The side tubes of a solar panel are drilled alike at both ends, because most ends take a hinge. At the tip of the wing there is no hinge, and the tube would stay open. This piece finishes that end.

- Tube: 30 x 60 mm outside, 1.5 mm wall.
- One 30 mm face has a 5.5 mm hole, 19 mm from the end. It must be filled by the same M5 x 10 button screw that is used at the hinges.
- It must cover the tube's edge and keep the thin walls from being squeezed in during handling.
- The tip has nothing beside it, but should grow by no more than 5 mm.
- It carries only its own weight, at 10 g. Four a year.

The screw needs something to bite on, so the plug is a solid block that reaches past the hole. It goes 30 mm into the tube, 11 mm beyond the screw's centre. It measures 26.8 x 56.8 mm, which leaves 0.1 mm to each wall: it slides in by hand and still backs the walls if someone grips the tube.

Both narrow sides have an M5 thread 11 mm deep, so it fits either way round. A 10 mm screw loses about 1.6 mm in the wall and the gap, so 8.4 mm of it holds.

The cap is 30 x 60 mm, flush with the tube, and 3 mm thick. It covers the cut edge and stops the plug at the right depth for the thread to meet the hole.

For four a year I mill it from 6061 bar. It weighs about 140 g, or 14 N at 10 g, which the screw hardly notices. Hollowing it would save a little mass for more machining.

CAD program (build123d, mm):

```python
"""Rail plug."""

from build123d import *

GLUE = 0.1  # gap from the plug to each wall of the tube; no glue is used here
RAIL = (30, 60)
FRAME_WALL = 1.5
PLUG_L = 30
PLUG_CAP = 3
TANG_L = 38
PITCH = {3: 0.5, 4: 0.7, 5: 0.8, 6: 1, 8: 1.25, 10: 1.5, 12: 1.75, 16: 2, 20: 2.5}
Y = Vector(0, 1, 0)
Z = Vector(0, 0, 1)
ON_BASE = (Align.CENTER, Align.CENTER, Align.MIN)


def rounded(size, r, at=(0, 0)):
    with BuildSketch() as sketch:
        with Locations(at):
            RectangleRounded(size[0], size[1], r)
    return sketch.sketch


def drill(d, points, along=-Z, depth=None):
    """Holes from the points, into the part that is being built; without a depth they pass all that lies on their line."""
    if points:
        with Locations(*[Plane(p, z_dir=along) for p in points]):
            Cylinder(d / 2, depth or 400, align=ON_BASE if depth else (Align.CENTER,) * 3, mode=Mode.SUBTRACT)


def tap(d, points, along, depth):
    """Blind threads, drilled three pitches deeper."""
    drill(d, points, along, depth)
    drill(d - PITCH[d], points, along, depth + 3 * PITCH[d])


TANG = (RAIL[0] - 2 * FRAME_WALL - 2 * GLUE, RAIL[1] - 2 * FRAME_WALL - 2 * GLUE)

with BuildPart() as plug:
    extrude(rounded(RAIL, 1), PLUG_CAP)
    extrude(rounded(TANG, 1), -PLUG_L)
    for way in (-1, 1):
        tap(5, [(0, way * TANG[1] / 2, -TANG_L / 2)], Y * -way, 11)

result = plug.part
```
